Inside a square tube with 26 mm between its walls, a slide carries a ball bearing that rolls on the edge of a 4 mm thick cam. One wheel on each side of that bearing must take the cam's sideways push to the tube's wall. All three share a 6 mm axle. From the cam's mid-plane, the bearing's side is at 3 mm and the slide's cheek at 8.3 mm. The bearing is 19 mm across and its inner ring 10.2 mm; its outer ring may turn the other way. The two wheels share up to 90 N. They roll back and forth over 20 mm, without oil, in some dust. With four in each product, we need 2,000 a year.

Each wheel carries 45 N and turns slowly on a steel axle, so plain acetal can run dry without a bearing of its own. On its 6.1 mm bore the pressure is 45 / (6 × 4.8) = 1.6 MPa. Tread, hub and reamed bore are turned in one chucking.

The tread is 25.7 mm across, 0.3 mm less than the tube's bore, so the wheel touches one wall at a time and rolls.

Being larger than the bearing, it reaches 3.35 mm down the cam's flank. A hub 0.6 mm high holds the tread off, about 1.6 mm clear of the cam. The hub is 9 mm across and so touches only the bearing's inner ring. Overall width is 5.1 mm, which leaves 0.2 mm of play in all between bearing and cheek.

The part in build123d (millimetres):

```python
"""Guide wheel. Its hub bears on the ball bearing's inner ring only. z = 0 is the hub's end, toward the bearing, not the cam's mid-plane."""

from build123d import *

AXLE_D = 6
WHEEL_D, WHEEL_W, WHEEL_HUB, WHEEL_HUB_L = 25.7, 4.5, 9, 0.6  # two wheels beside the ball bearing take the cam's side thrust onto the tube's wall
PLAY = 0.1
LEAD = 0.3


def chamfered(profile):
    points = []
    for k, (d, z, *edge) in enumerate(profile):
        for near in (profile[k - 1], profile[(k + 1) % len(profile)]) if edge else ():
            way = Vector((near[0] - d) / 2, near[1] - z).normalized() * edge[0]
            points.append((d + 2 * way.X, z + way.Y))
        points += [] if edge else [(d, z)]
    return points


WHEEL_BORE = AXLE_D + PLAY
WHEEL = [(WHEEL_BORE, 0), (WHEEL_HUB, 0), (WHEEL_HUB, WHEEL_HUB_L), (WHEEL_D, WHEEL_HUB_L, LEAD), (WHEEL_D, WHEEL_HUB_L + WHEEL_W, LEAD), (WHEEL_BORE, WHEEL_HUB_L + WHEEL_W, LEAD)]
profile = WHEEL

with BuildPart() as part:
    with BuildSketch(Plane.XZ):
        Polygon(*[(d / 2, z) for d, z in chamfered(profile)], align=None)
    revolve(axis=Axis.Z)

result = part.part
```
